Design the axle that carries and drives one wheel of a pallet vehicle. All distances are from the wheel's middle, positive toward the gearmotor.

- Wheel: bore 40 H7, hub 60 long, keyway for a 12 x 8 key, pressed on.
- Two bearing units for a 35 shaft slide on from the ends. Their inner rings cover 56.5 to 99.4 on each side, and the bearings' middles lie at 74.
- Gearmotor: hollow shaft, bore 30, from 134 to 254, with an 8 x 7 key. It is drawn on by an M12 screw in the axle's end. Its torque arm pulls in the plane at 134.
- Wheel and axle go up together into a housing through slots 48 wide.

The wheel load is 8.2 kN moving and 14.8 kN at rest. Torque is 95 N m, with peaks of 190. Volume: 200 axles yearly.

Everything slides on from an end, so the diameters fall from a 46 collar outward. The collar passes the 48 slot. The hub stops against one side of it and the outboard bearing ring against the other.

From the gearmotor's end the wheel passes the 30 stub, the 35 journal and a 38 waist, and is pressed only over its own 60 mm seat, 40 r6. The inboard ring stands 2 clear of its shoulder, so the bearing spacing is not forced. Journals and stub are ground to g6 for sliding fits.

I turn it from C45. At the wheel seat, less its keyway, 14.8 kN × 148/4 / 5.4 cm³ = 101 MPa at rest and 56 MPa moving. The shoulder from 35 to 30 lies at 134, in the plane of the arm's pull, so that pull bends the journal and not the stub. The stub's 50 mm key carries about 60 MPa on its flank at rated torque. The stub ends at 241, 13 short of the hollow shaft, so the M12 screw can draw the gearmotor home.

CAD program (build123d, mm):

```python
"""Driven axle."""

from build123d import *

TAP_DRILL, UNDER_THREAD = {10: 8.5, 12: 10.25}, 5
HUB_L = 60
AXLE_D, COLLAR_D, WAIST_D, JOURNAL_D, STUB_D = 40, 46, 38, 35, 30
BOX_GAP = 96
CHEEK_T = 15
BOX_W = BOX_GAP + 2 * CHEEK_T
UNIT_RING, AXLE_FLOAT = BOX_W / 2 - 6.5, 2  # where a flange unit's inner ring begins; the inboard one stands clear of its shoulder
JOURNAL_END, AXLE_END, STUB_END = 104, 134, 241  # from the wheel's middle
WHEEL_KEY, STUB_KEY, STUB_KEY_Z = (12, 8, 50, 5), (8, 7, 50, 4), AXLE_END + 60  # DIN 6885: width, height, length, depth in the shaft
Z = Vector(0, 0, 1)
UP = (Align.CENTER, Align.CENTER, Align.MIN)


def holes(d, depth, way, points):
    """Round holes that enter at the points and run along way."""
    with Locations(*[Plane(tuple(p), z_dir=way).location for p in points]):
        Cylinder(d / 2, depth, align=UP, mode=Mode.SUBTRACT)


def tapped(d, depth, way, point):
    """A blind thread and the drilled hole under it."""
    holes(d, depth, way, [point])
    holes(TAP_DRILL[d], depth + UNDER_THREAD, way, [point])


def outline(points, plane=Plane.XY):
    with BuildSketch(plane) as sketch:
        with BuildLine():
            Polyline(*points, close=True)
        make_face()
    return sketch.sketch


def half_section(points):
    """Points (radius, z), to be revolved about z."""
    return outline(points, Plane.XZ)


def keyway(d, key, z):
    """A shaft's keyway on its +x side, DIN 6885."""
    wide, _, long, deep = key
    with BuildSketch(Plane.YZ.offset(d / 2 - deep)) as slot:
        with Locations((0, z)):
            SlotOverall(long, wide, rotation=90)
    return slot.sketch


SEAT_R, JOURNAL_R, STUB_R = AXLE_D / 2 + 0.02, JOURNAL_D / 2 - 0.01, STUB_D / 2 - 0.01  # r6 in the wheel; g6, as bearings and gearmotor slide on
AXLE_OUTBOARD = [(JOURNAL_R - 1, -JOURNAL_END), (JOURNAL_R, 1 - JOURNAL_END), (JOURNAL_R, -UNIT_RING), (COLLAR_D / 2, -UNIT_RING)]
AXLE_WAIST = [(JOURNAL_R, UNIT_RING - AXLE_FLOAT), (WAIST_D / 2, UNIT_RING - AXLE_FLOAT), (WAIST_D / 2, HUB_L / 2 + 4),
              (SEAT_R, HUB_L / 2), (SEAT_R, -HUB_L / 2), (COLLAR_D / 2, -HUB_L / 2)]
DRIVEN_INBOARD = [(STUB_R - 1, STUB_END), (STUB_R, STUB_END - 1), (STUB_R, AXLE_END), (JOURNAL_R - 0.5, AXLE_END), (JOURNAL_R, AXLE_END - 1), *AXLE_WAIST]
AXLE_THREAD = 24

with BuildPart() as axle:
    revolve(half_section([(0, -JOURNAL_END), *AXLE_OUTBOARD, *DRIVEN_INBOARD[::-1], (0, STUB_END)]), Axis.Z)
    extrude(keyway(AXLE_D, WHEEL_KEY, 0), AXLE_D / 2, mode=Mode.SUBTRACT)
    extrude(keyway(STUB_D, STUB_KEY, STUB_KEY_Z), STUB_D / 2, mode=Mode.SUBTRACT)
    tapped(12, AXLE_THREAD, -Z, (0, 0, STUB_END))

result = axle.part
```
